Finned heat sinks stand upright on the circuit boards of a power supply, and feet must hold them 3 mm above the live solder pads there. Each foot sits at an M3 thread in the sink's lower edge, which is flat and 34 deep from the device side to the fin tips; the thread lies 4 from the device side, and its screw comes up through the board. On the device side an insulating sheet hangs 2.1 below the edge, and the nearest live leg is centred 5.5 along the sink from the screw and 3 out from that side; the fin tips of a facing sink begin 2 beyond this one's. The heaviest sink weighs about 182 cm³ x 2.7 g/cm³ = 0.5 kg with its devices, rests on two feet and is expected near 74 °C; ten feet per machine make 40,000 a year.

At 40,000 a year a small moulding is the cheap way to get an exact 3 mm spacer that insulates. Glass-filled PBT stays stiff at the expected 74 °C and under a tightened screw.

The foot is a bar, 34 x 8 x 3, and not a round washer, because the screw sits near one side of the sink. The weight acts about 11 from the device side, which is 7 beyond the screw; a bar that reaches the fin tips carries it without tilting.

At the other end the bar stops flush with the device side, since the insulating sheet hangs down just there. Its width of 8 leaves 2.4 of plastic beside the 3.2 screw hole and keeps it short of the nearest leg. The ends have 3 mm corners, and the sides 1° of draft, so the part leaves a plain two-part mould.

The part in CadQuery (millimetres):

```python
"""Sink foot. Lies across an upright sink's lower edge, about one of its screws."""

import cadquery as cq

DRAFT = 1
SCREW_HOLE = 3.2
SINK_BASE = 8
SINK_DEPTH = 34
SINK_FOOT_W, SINK_FOOT_H = 8, 3  # the upright sinks stand clear of the board, and of the live pads on it

outline = cq.Sketch().rect(SINK_DEPTH, SINK_FOOT_W).vertices().fillet(3)

foot = (
    cq.Workplane("XY")
    .center((SINK_DEPTH - SINK_BASE) / 2, 0)
    .placeSketch(outline)
    .extrude(SINK_FOOT_H, taper=DRAFT)
    .faces(">Z")
    .workplane(origin=(0, 0, 0))
    .hole(SCREW_HOLE)
)

result = foot
```
